Please give our pump motor a foot with the NEMA 143T and 145T bolt patterns. In the pump it hangs 71 mm above the floor and carries nothing, but allow for the whole 52 kg unit being set down on it.

Datum is the front end of the motor's shell, measured rearward, and the shaft's axis for heights. The shell is mild steel, 168 mm outside and 198 mm long; the foot sits beneath it. The fan's hood starts at 205 mm and reaches 91.3 mm below the axis. The mounting plane is 88.9 mm below the axis. Holes for 5/16 in bolts lie 139.7 mm apart across, in rows at 40, 141.6 and 167 mm. Two condensate drains in the shell's underside, 3.2 mm across, at 12 and 186 mm, must stay open.

Shell and foot are painted together and work in damp rooms. We need 3,000 a year.

One pressed sheet can be saddle and feet at once. I take DC01, 3.04 mm thick, which forms well and welds to the mild steel shell. The blank is laser cut, formed in one stroke and pierced.

The middle is a saddle that wraps the shell by 30° to each side. Two shoulders then step down at 60° to flat soles. Under the shell the saddle ends 88.9 − 84 − 3.04 = 1.9 mm above the mounting plane, so of the foot only the soles bear. The hood, 27 mm behind the foot, hangs 91.3 − 88.9 = 2.4 mm below that plane, so whatever the foot is set down on must end short of the hood.

The foot is 150 mm long, from 28 to 178 mm behind the shell's front end, and leaves both drains open. It is 159 mm wide, which puts 5.3 mm of metal outside each 8.7 mm hole.

Set down, each side takes 255 N at the bolt line, 28 mm outside the saddle's edge. That bends a strip 150 mm wide with a modulus of 231 mm³, so the stress is about 31 MPa, far below yield.

The foot is stitched to the shell with MIG welds. Between the stitches the lap under the saddle is open, and paint won't reach into it, so with paint alone it would rust in a damp room. I therefore close all four edges of the lap with a bead of paintable seam sealer. It goes on when the welded shell has been sized, honed, washed and dried, and before painting. Behind the foot the bead is at most 5 mm wide, as the rear drain's edge is only 186 − 1.6 − 178 = 6.4 mm away.

CAD program (CadQuery, mm):

```python
"""Motor foot. x = 0 is its front edge. Its lap on the shell is sealed all round before painting."""

from math import cos, radians, sin
import cadquery as cq

SHELL_D = 168
BASE_L = 150
BASE_W = 159
BASE_T = 3.04
BASE_DROP = 88.9
BASE_WRAP, BASE_SLOPE, BASE_CORNER = 30, 60, 8
BASE_HOLE, BASE_HOLES_X, BASE_HOLES_Y = 8.7, (-12, -113.6, -139), 139.7    # NEMA 143T and 145T feet


def polar(r, angle, center=(0, 0)):
    return center[0] + r * cos(radians(angle)), center[1] + r * sin(radians(angle))


def foot_section():
    """A saddle lies on the shell, and two shoulders step down to the soles."""
    t, r, wrap, slope = BASE_T, SHELL_D / 2, BASE_WRAP, BASE_SLOPE
    crest = polar(r + 2 * t, wrap - 90)    # the middle of the shoulder's bend
    fall = (crest[1] + 2 * t * cos(radians(slope)) - t * (1 - cos(radians(slope))) + BASE_DROP - t) / sin(radians(slope))
    # the middle of the heel's bend
    heel = (crest[0] + 3 * t * sin(radians(slope)) + fall * cos(radians(slope)), 2 * t - BASE_DROP)
    # one half, from the middle of the saddle to the sole and back
    return (
        cq.Workplane("YZ")
        .moveTo(0, -r)
        .threePointArc(polar(r, wrap / 2 - 90), polar(r, wrap - 90))
        .tangentArcPoint(polar(2 * t, 90 - slope, crest), relative=False)
        .lineTo(*polar(t, 270 - slope, heel))
        .tangentArcPoint((heel[0], t - BASE_DROP), relative=False)
        .lineTo(BASE_W / 2, t - BASE_DROP)
        .lineTo(BASE_W / 2, -BASE_DROP)
        .lineTo(heel[0], -BASE_DROP)
        .tangentArcPoint(polar(2 * t, 270 - slope, heel), relative=False)
        .lineTo(*polar(t, 90 - slope, crest))
        .tangentArcPoint(polar(t, wrap + 90, crest), relative=False)
        .threePointArc(polar(r + t, wrap / 2 - 90), (0, -r - t))
        .close()
    )


holes = (
    cq.Workplane("XY", origin=(0, 0, -BASE_DROP))
    .pushPoints([(x, side * BASE_HOLES_Y / 2) for x in BASE_HOLES_X for side in (1, -1)])
    .circle(BASE_HOLE / 2)
    .extrude(BASE_T)
)

foot = (
    foot_section()
    .extrude(-BASE_L)
    .mirror("XZ", union=True)
    .edges("|Z")
    .fillet(BASE_CORNER)
    .cut(holes)
)

result = foot
```
